- Job: keep the moving stem of a vacuum interrupter straight and within 1° of twist, so that its bellows isn't wrung.
- Datum: the steel cap's outer floor, z = 0, positive outward.
- Stem: copper, Ø22 with two flats 20 mm apart. It slides 13 mm outward and 3 mm inward. Shut, the flats begin at z = −44; their ends should stop the stem at 13 mm. They may stand at any angle round the axis.
- Cap: Ø26.7 hole. Below it is the bellows, Ø30 inside, which this part must let breathe.
- Retainer: a fixed steel lip with a Ø42 hole, underside at z = 10.6.
- Centring plate: Ø36 hole, z = 13.2 to 21.2.
- Heat: −40 °C to 260 °C after a 4 s short circuit.
- Fitted last, from above; 20,000 a year.

260 °C rules out PA6. PPS with 40% glass keeps its shape to about 265 °C, a thin margin, and moulds in one piece.

The sleeve reaches down to z = −31, so the flats meet it after exactly 13 mm. The bore is broached to 20.1 mm across flats: 0.05 mm each side over a 4.6 mm half-width gives 0.6° of twist each way. It is Ø22.2 on the round, and air for the bellows passes through that play.

Skirt and collar are round, so the guide can follow the stem's flats at any angle and is then glued to the cap. A 0.04 mm shim on each flat centres the play while the glue cures; glued at one end of its play, the guide would let the stem twist over 1.2° the other way. Four hooks, 0.9 mm thick and 8.5 mm long, hold it under the lip. They bend 0.4 mm going in, a strain of 1.5 × 0.9 × 0.4/8.5² = 0.75%.

The Ø36 collar fits the centring plate. Collar and skirt are cored from below to 2 mm walls with 12 webs, and have 1° of draft.

CAD program (FreeCAD, mm):

```python
"""Guide."""

import math

import FreeCAD as App
import Part
from FreeCAD import Vector

EDGE = 0.5  # chamfer at the bore's upper end
RELIEF = 0.1  # gap under the retainer's lip, so that the hooks clear it when the skirt stands on the cap
RETAINER_H = 11.5
RETAINER_HOLE = 42
RETAINER_T = 0.91
COLLAR_D, COLLAR_TOP, COLLAR_R = 36, 26, 1
GUIDE_WALL, GUIDE_FILLET, GUIDE_PLAY, LEAD_IN, DRAFT = 2, 0.6, 0.2, 0.3, 1
LEAN = math.tan(math.radians(DRAFT))
SLEEVE_D, SLEEVE_AF, SLEEVE_L, WEBS, WEB_W = 26.5, 24.5, 31, 12, 1.6
SKIRT_D, SKIRT_H = RETAINER_HOLE - 2 * GUIDE_PLAY, RETAINER_H - RETAINER_T - RELIEF  # it stands on the cap
HOOKS, HOOK_W, HOOK_T, HOOK_SLIT, BARB, RAMP = 4, 4, 0.9, 1.7, 0.4, 3  # they snap under the retainer's lip
STEM_D = 22
STEM_AF = 20
FLAT_PLAY = 0.1  # across the flats, in the guide's broached bore: the bellows twists less than a degree
ORIGIN, Z = Vector(0, 0, 0), Vector(0, 0, 1)


def two_flats(d, across, z):
    """The outline at height z of a round with two flats."""
    x, y = math.sqrt(d ** 2 - across ** 2) / 2, across / 2
    a, b, c, e = Vector(x, -y, z), Vector(x, y, z), Vector(-x, y, z), Vector(-x, -y, z)
    return Part.Wire([
        Part.Arc(a, Vector(d / 2, 0, z), b).toShape(),
        Part.LineSegment(b, c).toShape(),
        Part.Arc(c, Vector(-d / 2, 0, z), e).toShape(),
        Part.LineSegment(e, a).toShape(),
    ])


def drafted_bar(start, end, width, height, draft):
    """A bar along x that stands on z = 0; its sides lean inward by the draft angle."""
    foot = width / 2
    top = foot - height * math.tan(math.radians(draft))
    profile = Part.makePolygon([
        Vector(start, -foot, 0), Vector(start, foot, 0),
        Vector(start, top, height), Vector(start, -top, height), Vector(start, -foot, 0),
    ])
    return Part.Face(profile).extrude(Vector(end - start, 0, 0))


def polar(shape, count, start=0):
    """Copies of the shape, evenly spaced around z."""
    return [shape.rotated(ORIGIN, Z, start + i * 360 / count) for i in range(count)]


def guide_hook():
    """A hook that rises from the skirt's foot, on +x."""
    foot = SKIRT_D / 2 - LEAN * SKIRT_H
    points = [(foot - HOOK_T, 0), (foot, 0), (SKIRT_D / 2 - LEAN * RAMP, SKIRT_H - RAMP),
              (RETAINER_HOLE / 2 + BARB, SKIRT_H), (SKIRT_D / 2 - HOOK_T, SKIRT_H)]
    profile = Part.Face(Part.makePolygon([Vector(x, 0, z) for x, z in points + points[:1]]))
    ring = profile.rotated(ORIGIN, Z, -45).revolve(ORIGIN, Z, 90)
    return ring.common(drafted_bar(foot - GUIDE_WALL, foot + GUIDE_WALL, HOOK_W, SKIRT_H, DRAFT))


def guide_body():
    """The guide without its bore; z = 0 is the floor of the cap's dish."""
    roof, under, collar_h = COLLAR_TOP - GUIDE_WALL, SKIRT_H - GUIDE_WALL, COLLAR_TOP - SKIRT_H
    collar_r, hollow_r, skirt_r, inner_r = COLLAR_D / 2, COLLAR_D / 2 - GUIDE_WALL, SKIRT_D / 2, SKIRT_D / 2 - GUIDE_WALL

    # collar
    guide = Part.makeCone(collar_r, collar_r - LEAN * collar_h, collar_h, Vector(0, 0, SKIRT_H))
    guide = guide.makeFillet(COLLAR_R, [e for e in guide.Edges if abs(e.CenterOfMass.z - COLLAR_TOP) < 1e-4])

    # skirt; both are cored from below
    guide = guide.fuse(Part.makeCone(skirt_r - LEAN * SKIRT_H, skirt_r, SKIRT_H)).removeSplitter()
    guide = guide.cut(Part.makeCone(inner_r, inner_r - LEAN * under, under))
    guide = guide.cut(Part.makeCone(hollow_r, hollow_r - LEAN * collar_h, collar_h, Vector(0, 0, under)))

    # sleeve
    sections = [two_flats(SLEEVE_D + 2 * LEAN * z, SLEEVE_AF + 2 * LEAN * z, z) for z in (-SLEEVE_L, roof)]
    guide = guide.fuse(Part.makeLoft(sections, True, True)).removeSplitter()
    guide = guide.makeFillet(GUIDE_FILLET, [e for e in guide.Edges if abs(e.CenterOfMass.z - roof) < EDGE])

    # webs to collar and skirt
    for r, height in ((hollow_r, roof), (inner_r, under)):
        web = drafted_bar(SLEEVE_AF / 2 - GUIDE_WALL / 2, r + GUIDE_WALL / 2, WEB_W,
                          height + GUIDE_WALL / 2, -DRAFT / 2)
        guide = guide.multiFuse(polar(web, WEBS)).removeSplitter()

    # windows for the hooks
    window = drafted_bar(skirt_r - 2 * GUIDE_WALL, skirt_r + 2 * GUIDE_WALL, HOOK_W + 2 * HOOK_SLIT,
                         under, -DRAFT / 2)
    core_r = inner_r - EDGE
    core = Part.makeCone(core_r, core_r - under * math.tan(math.radians(DRAFT / 2)), under)
    for bar in polar(window, HOOKS, 180 / HOOKS):
        guide = guide.cut(bar.cut(core).translated(Vector(0, 0, GUIDE_WALL)))

    return guide.multiFuse(polar(guide_hook(), HOOKS, 180 / HOOKS)).removeSplitter()


bore = Part.Face(two_flats(STEM_D + GUIDE_PLAY, STEM_AF + FLAT_PLAY, -SLEEVE_L)).extrude(Vector(0, 0, 2 * SLEEVE_L))
guide = guide_body().cut(bore)
for end, size in ((-SLEEVE_L, LEAD_IN), (COLLAR_TOP, EDGE)):
    rim = [e for e in guide.Edges
           if all(abs(v.Z - end) < 1e-4 and math.hypot(v.X, v.Y) < STEM_D / 2 + GUIDE_PLAY for v in e.Vertexes)]
    guide = guide.makeChamfer(size, rim)

result = guide
Part.show(result)
```
